This part closes the end of a box beam and joins a gearmotor inside it to a wheel's bearing housing outside. Datum: the wheel axis, and the gearbox's face.

- Beam: 50.8 wide and 63.5 high inside, its ceiling 24.1 above the axis, its end 31.75 from the datum face. Four 5.5 holes in the top, 5.75 and 26.75 from the face, 10.5 either side of the axis.
- Gearbox: 25 x 2.5 boss; four M4 threads, 8 deep, on a 32 circle, one straight up.
- Housing: 30.7 x 2 pilot that must float; 48 square flange with holes for M4 at ±18.4, ±18.4.
- Shaft: 15 across; its clip sweeps 21.5, inside the housing's pilot. Two set screws, 12.5 and 19 from the face, are tightened through a 10 hole in the beam's floor. A snap-in rubber plug then closes that hole; its barb is 11.2 across and reaches 2 above the floor.

The wheel tilts the housing with up to 13 N m and loads the motor with 6.4 N m. Hot spray must not enter the beam. All in mm; 800 a year.

Four faces of this block need holes, so it is milled from 6061-T6 flat bar in two set-ups, cross-drilled in a jig and anodised.

It measures 50.2 x 62.9 x 31.75 mm. That leaves 0.3 mm a side and 0.6 mm below for a bed of sealant, and four M5 screws pull it up against the ceiling.

A 22.5 mm bore clears the 15 mm shaft by 3.75 mm all round; the shaft's clip turns beyond it, inside the housing's pilot. The gearbox's boss sits in a 25.1 mm recess. The housing's recess is 31 mm, which gives its pilot 0.15 mm all round.

The gearbox screws are sunk from the outer face to a 5 mm floor, so M4 x 12 screws reach 7 mm into the gearbox. Those sinks would be leaks, so the O-ring groove runs outside them, 42 to 46 mm across and 1.15 mm deep. The housing's M4 holes lie outside the groove and are blind.

A 12 mm hole from below lets a key reach both set screws, and clears the barb of the beam's plug. It opens into the bore, behind the O-ring, so the plug must be in before the robot meets spray.

The model, in CadQuery:

```python
"""Motor block. Plugs the beam's end, bedded in a sealant that doesn't harden: the gearmotor on one face, the bearing housing on the other.
The O-ring's groove goes round every way in from the outer face: bore, pilot and the motor screws' sinks. The key's way opens below, where the beam's plug closes it. The tapped holes are blind."""

import math
import cadquery as cq

EDGE = 0.5
PITCH = {3: 0.5, 4: 0.7, 5: 0.8, 6: 1, 8: 1.25}  # metric coarse
CLEAR = {3: 3.4, 4: 4.5, 5: 5.5, 6: 6.6, 8: 9}  # clearance holes
WHEEL_D = 152.4
AXLE_Z = WHEEL_D / 2
BEAM_L = 348
BEAM_W = 57.15
BEAM_H = 69.85
BEAM_WALL = 3.175
BEAM_TOP = 103.5
BEAM_SCREWS = [(side * x, y) for side in (1, -1) for x in (148, 169) for y in (-10.5, 10.5)]
MOTOR_BOSS = 25
MOTOR_BOSS_H = 2.5
MOTOR_SCREW_R = 16
BLOCK_L, BLOCK_PLAY, BLOCK_CORNER, BLOCK_BORE, BLOCK_FLOOR, BLOCK_SINK, BLOCK_TAP, HOUSING_TAP, KEY_WAY_IN = 31.75, 0.6, 2, 22.5, 5, 7.5, 9.5, 9.5, 12
BLOCK_W, BLOCK_H = BEAM_W - 2 * BEAM_WALL - BLOCK_PLAY, BEAM_H - 2 * BEAM_WALL - BLOCK_PLAY
BLOCK_TOP, MOTOR_X = BEAM_TOP - BEAM_WALL - AXLE_Z, BEAM_L / 2 - BLOCK_L
HOUSING_PILOT = 31
HOUSING_PILOT_L = 2
HOUSING_SCREW_R = 26
FLANGE_RING = (42, 1.5)
FLANGE_GROOVE = (2, 1.15)
BOSS_SEAT, BOSS_SEAT_L, PILOT_SEAT_L = MOTOR_BOSS + 0.1, MOTOR_BOSS_H + 0.5, HOUSING_PILOT_L + 0.5
SET_SCREWS = (12.5, 19)
KEY_WAY_AT = sum(SET_SCREWS) / 2


def tap_drill(d):
    """Stock drills come in tenths."""
    return round(d - PITCH[d], 1)


def drill_depth(pitch, depth):
    return depth + 2 * pitch


def tapped(d, depth):
    """A blind tapped hole below z = 0, with the drill's point."""
    core, deep = tap_drill(d), drill_depth(PITCH[d], depth)
    return (
        cq.Workplane("XZ")
        .polyline([(0, 0), (d / 2, 0), (d / 2, -depth), (core / 2, -depth), (core / 2, -deep), (0, -deep - 0.3 * core)])
        .close()
        .revolve(360, (0, 0), (0, 1))
        .val()
    )


def circle_of(radius, count, start=0):
    return [(radius * math.cos(a), radius * math.sin(a)) for a in (math.radians(start + 360 * k / count) for k in range(count))]


MOTOR_SCREWS, HOUSING_SCREWS = circle_of(MOTOR_SCREW_R, 4), circle_of(HOUSING_SCREW_R, 4, 45)
BLOCK_TOP_SCREWS = [(y, x - MOTOR_X) for x, y in BEAM_SCREWS if x > 0]

inner = cq.Workplane("XY")
outer = cq.Workplane("XY", origin=(0, 0, BLOCK_L))
top = cq.Workplane("ZX", origin=(0, BLOCK_TOP, 0))

housing_tap = tapped(4, HOUSING_TAP)
housing_taps = outer.pushPoints(HOUSING_SCREWS).eachpoint(lambda loc: housing_tap.moved(loc), True)
block_tap = tapped(5, BLOCK_TAP)
block_taps = top.pushPoints([(z, x) for x, z in BLOCK_TOP_SCREWS]).eachpoint(lambda loc: block_tap.moved(loc), True)

# the key's way to the set screws
key_way = cq.Workplane("XZ", origin=(0, 0, KEY_WAY_AT)).circle(KEY_WAY_IN / 2).extrude(BLOCK_H)

block = (
    cq.Workplane("XY", origin=(0, BLOCK_TOP - BLOCK_H / 2, 0))
    .box(BLOCK_W, BLOCK_H, BLOCK_L, centered=(True, True, False))
    .edges("|Z")
    .fillet(BLOCK_CORNER)
    .faces("<Z")
    .edges()
    .chamfer(EDGE)
    .copyWorkplane(outer)
    .hole(BLOCK_BORE)
    .copyWorkplane(inner)
    .circle(BOSS_SEAT / 2)
    .cutBlind(BOSS_SEAT_L)
    .copyWorkplane(outer)
    .circle(HOUSING_PILOT / 2)
    .cutBlind(-PILOT_SEAT_L)
    .faces(">Z")
    .edges(cq.selectors.RadiusNthSelector(-1))
    .chamfer(EDGE)
    .copyWorkplane(outer)
    .circle(FLANGE_RING[0] / 2 + FLANGE_GROOVE[0])
    .circle(FLANGE_RING[0] / 2)
    .cutBlind(-FLANGE_GROOVE[1])
    .copyWorkplane(outer)
    .pushPoints(MOTOR_SCREWS)
    .cboreHole(CLEAR[4], BLOCK_SINK, BLOCK_L - BLOCK_FLOOR)
    .cut(housing_taps)
    .cut(block_taps)
    .cut(key_way)
)

result = block
```
